This is one half of a bite indicator's glowing head; it also guides the moving side of the line clip. Heights are from the arm's axis, lengths from the head's middle, widths from the joint face. A 3 mm ball slides across the joint at 15.5 mm up, pushed by a spring in a hollow M5 × 0.5 screw with a 4 mm shank, whose 6.5 mm knob must seat 7 mm out. Line of up to 0.4 mm drops in from above and runs lengthwise. The other half brings the line's whole floor and two 1.4 mm pegs, 1.6 mm long, at 9.2 mm forward and 7 up, and at 6 forward and 16.3 down. A black jacket surrounds the middle, 10.8 mm wide inside at 2.5 mm up and 9.2 mm at 11.5 down, with its rim 11.2 mm up at the middle and rising 13° toward the front. A 7 mm spigot enters from behind on the arm's axis; its 3 mm LED shines forward from 2.2 mm ahead of the middle, yet cap and foot must both light up. 20,000 a year, outdoors.

Clear tinted PC takes the knocks and passes the light. The half is moulded with a flat joint face and gated into its thick cap. It is hollow, with walls of about 1.5 mm, and pockets beside the ball thin the cap.

The LED is hidden by the jacket, so a prism stands in front of it. The 45° faces of its V turn the beam up into the cap and down into the foot.

Half of the slit, 0.6 mm, is cut here, with a flared mouth to find the line. A strip of the floor is left out, because the other half reaches across; the line then runs on no seam.

The ball slides in a 3.2 mm bore. Outside it the hole widens to 4.5 mm and is tapped M5 × 0.5 for 4.2 mm, enough for the 4 mm shank. A 7 mm boss gives the knob its seat at 7 mm. The peg holes are 1.6 mm wide and 1.9 mm deep, leaving room for glue.

CAD program (CadQuery, mm):

```python
"""Far lens."""

import math
import cadquery as cq

DRAFT = 1
BOND = 0.1  # glue line of bonded seats
EDGE = 0.3  # small margin at cuts and seats
LENS_ROWS = [(-18.5, -11.5, -0.4, 7.6), (-11.5, -11.6, 4.4, 9), (-4.5, -11.7, 8.2, 10),
             (2.5, -11.8, 10.3, 10.6), (9.5, -11.9, 11.1, 10.9), (16.5, -12, 11.3, 11.1)]  # the foot is set in to pass through the jacket
CAP_ROWS = [(7, -13.2, 12.3, 12.9), (14, -12.8, 12.1, 12.6), (20.8, -11, 10.2, 11.6)]
LENS_WALL = 1.5
ROOM_FLOOR = -8
BAND_SLANT = 13
BAND_TOP = 11.2
LENS_WINDOW, LENS_WINDOW_AT = (10, 4), (-5, -12.4)
FLARE = [(3, 1, 11.6, 19), (7, 1.2, 11.6, 16.5), (11, 0.3, 10.7, 12), (14, 0, 10.2, 10.2)]  # x, drop, width, height
NECK_X = FLARE[-1][0]
PEG_D, PEG_L, PEG_BOSS, PEGS = 1.4, 1.6, 1.8, [(-9.2, 7), (-6, -16.3)]
PRISM_X, PRISM_WEB, PRISM_V = -3.2, 1, 3
SLIT_W, SLIT_FLOOR, SLIT_MOUTH, CLIP_Z = 1.2, 13.2, 1, 15.5
FLOOR_LINE, FLOOR_R = [(-13, 17), (-3, SLIT_FLOOR), (12.5, SLIT_FLOOR)], 2.2
SLIT_FOOT = SLIT_FLOOR - FLOOR_R - EDGE
EAR_POCKETS, EAR_POCKET_Y = [(-6, 17.1, 4.4, 3.2), (6.2, 16.4, 4.8, 4.6)], 4  # x, z, length, height
BALL_BORE = 3.2
ADJUSTER_M = 5
ADJUSTER_PITCH = 0.5
CLIP_BOSS_D, CLIP_BOSS_Y, CLIP_THREAD, CLIP_HOLE_DEPTH = 7, 7, 4.2, 5
SPIGOT_D = 7
LUG_W, LUG_H, LUG_L = 1.6, 0.6, 3


def head_body(rows, grow=0):
    """A loft through round-ended sections; its sloping back grows by a quarter more."""
    sections = []
    for z, front, back, width in rows:
        front, back = front - grow, back + 1.25 * grow
        section = cq.Workplane("XY", origin=((front + back) / 2, 0, z)).slot2D(back - front, width + 2 * grow)
        sections.append(section.val())
    return cq.Workplane(obj=cq.Solid.makeLoft(sections))


def drafted(points, length, taper):
    """A sharp-cornered prism from (x, z) points at y = 0 toward +y; it narrows with a positive taper."""
    near = cq.Wire.makePolygon([cq.Vector(x, 0, z) for x, z in points], close=True)
    far = near.offset2D(-length * math.tan(math.radians(taper)), "intersection")[0]
    return cq.Workplane(obj=cq.Solid.makeLoft([near, far.moved(cq.Location((0, length, 0)))], True))


def line_slit():
    """The +y half of the slit, with its flared mouth. Its floor is rounded at both ends and lifts the line over the jacket's rim."""
    top = CAP_ROWS[-1][0]
    slit = (
        cq.Workplane("YZ", origin=(-NECK_X, 0, 0))
        .polyline([(0, SLIT_FOOT), (SLIT_W / 2, SLIT_FOOT), (SLIT_W / 2, top - 2 * SLIT_MOUTH),
                   (SLIT_W / 2 + 1.5 * SLIT_MOUTH, top + SLIT_MOUTH), (0, top + SLIT_MOUTH)])
        .close()
        .extrude(2 * NECK_X)
    )
    floor = (
        cq.Workplane("XZ")
        .polyline([(FLOOR_LINE[0][0], 0), (FLOOR_LINE[-1][0], 0), *reversed(FLOOR_LINE)])
        .close()
        .extrude(SLIT_W, both=True)
        .edges("|Y")
        .filter(lambda e: e.Center().z > SLIT_FOOT)
        .fillet(FLOOR_R)
    )
    return slit.cut(floor)


def floor_strip(play=0):
    """Here the near half reaches across the joint, so that the line runs on no seam"""
    return (
        cq.Workplane("XY", origin=(0, 0, SLIT_FOOT - play))
        .box(2 * NECK_X, SLIT_W / 2, NECK_X, centered=(True, False, False))
    )


def spigot_seat(length):
    """The spigot's seat through jacket and lens. The keyway for its lug falls behind the lens, in the jacket."""
    start = NECK_X - LUG_L - EDGE
    keyway = (
        cq.Workplane("XY", origin=(start, 0, -SPIGOT_D / 2 - LUG_H - BOND))
        .box(length - start, LUG_W + BOND, SPIGOT_D / 2, centered=(False, True, False))
    )
    return cq.Workplane("YZ").circle(SPIGOT_D / 2 + BOND).extrude(length).union(keyway)


def lens_half():
    """What both halves share, on the +y side."""
    above_band = (
        cq.Workplane("XY")
        .box(80, 80, 40, centered=(True, True, False))
        .rotate((0, 0, 0), (0, 1, 0), BAND_SLANT)
        .translate((0, 0, BAND_TOP))
    )
    cap = head_body(CAP_ROWS).edges(">Z").fillet(1.5).intersect(above_band)

    depth = NECK_X / 2
    room = drafted([(-NECK_X, ROOM_FLOOR), (NECK_X, ROOM_FLOOR),
                    *[(x, z - LENS_WALL) for x, z in reversed(FLOOR_LINE)]], depth, DRAFT)
    peg_boss = cq.Workplane("XZ").pushPoints(PEGS[:1]).circle(PEG_BOSS).extrude(-depth, taper=-DRAFT)
    # The V of this prism turns the LED's beam up into the cap and down into the foot
    side = PRISM_WEB + PRISM_V
    half = [(0, side), (-side, side), (-side, PRISM_V)]
    outline = [*half, (-PRISM_WEB, 0), *[(x, -z) for x, z in reversed(half)]]
    prism = drafted([(PRISM_X + x, z) for x, z in outline], depth, -DRAFT)
    room = room.cut(peg_boss).cut(prism).intersect(head_body(LENS_ROWS, -LENS_WALL))

    body = (
        head_body(LENS_ROWS)
        .edges("<Z")
        .fillet(2)
        .cut(above_band)
        .union(cap)
        .cut(room)
        .intersect(cq.Workplane("XY").box(80, 40, 80, centered=(True, False, True)))
        .cut(line_slit())
    )
    # Core-outs in the ear beside the ball
    for x, z, length, height in EAR_POCKETS:
        pocket = cq.Sketch().rect(length, height).vertices().fillet(1.2)
        body = body.cut(
            cq.Workplane("XZ", origin=(x, 0, z)).placeSketch(pocket).extrude(-EAR_POCKET_Y, taper=3)
        )
    # Window, and half of the spigot's seat
    window = cq.Sketch().rect(*LENS_WINDOW, angle=-BAND_SLANT).vertices().fillet(1.5)
    body = body.cut(
        cq.Workplane("XZ", origin=(LENS_WINDOW_AT[0], 0, LENS_WINDOW_AT[1]))
        .placeSketch(window)
        .extrude(-NECK_X, taper=-2)
    )
    return body.cut(spigot_seat(NECK_X))


tapped = True

lens = lens_half().cut(floor_strip(BOND))

# Seat and thread for the adjuster, the sprung ball's bore, and the peg holes
seat = cq.Workplane("XZ", origin=(0, CLIP_BOSS_Y, CLIP_Z))
core = (ADJUSTER_M - ADJUSTER_PITCH) / 2
core_tip = cq.Solid.makeCone(core, 0, 0.6 * core,
                             cq.Vector(0, CLIP_BOSS_Y - CLIP_HOLE_DEPTH, CLIP_Z), cq.Vector(0, -1, 0))
lens = (
    lens
    .union(seat.circle(CLIP_BOSS_D / 2).extrude(CLIP_BOSS_Y - EAR_POCKET_Y - EDGE, taper=-3))
    .cut(cq.Workplane("XZ", origin=(0, CLIP_BOSS_Y, CLIP_Z)).circle(BALL_BORE / 2).extrude(CLIP_BOSS_Y))
    .cut(cq.Workplane("XZ", origin=(0, CLIP_BOSS_Y, CLIP_Z)).circle(core).extrude(CLIP_HOLE_DEPTH))
    .cut(cq.Workplane(obj=core_tip))
)
if tapped:
    lens = lens.cut(
        cq.Workplane("XZ", origin=(0, CLIP_BOSS_Y, CLIP_Z)).circle(ADJUSTER_M / 2).extrude(CLIP_THREAD)
    )
lens = lens.cut(cq.Workplane("XZ").pushPoints(PEGS).circle(PEG_D / 2 + BOND).extrude(-PEG_L - EDGE))

result = lens
```
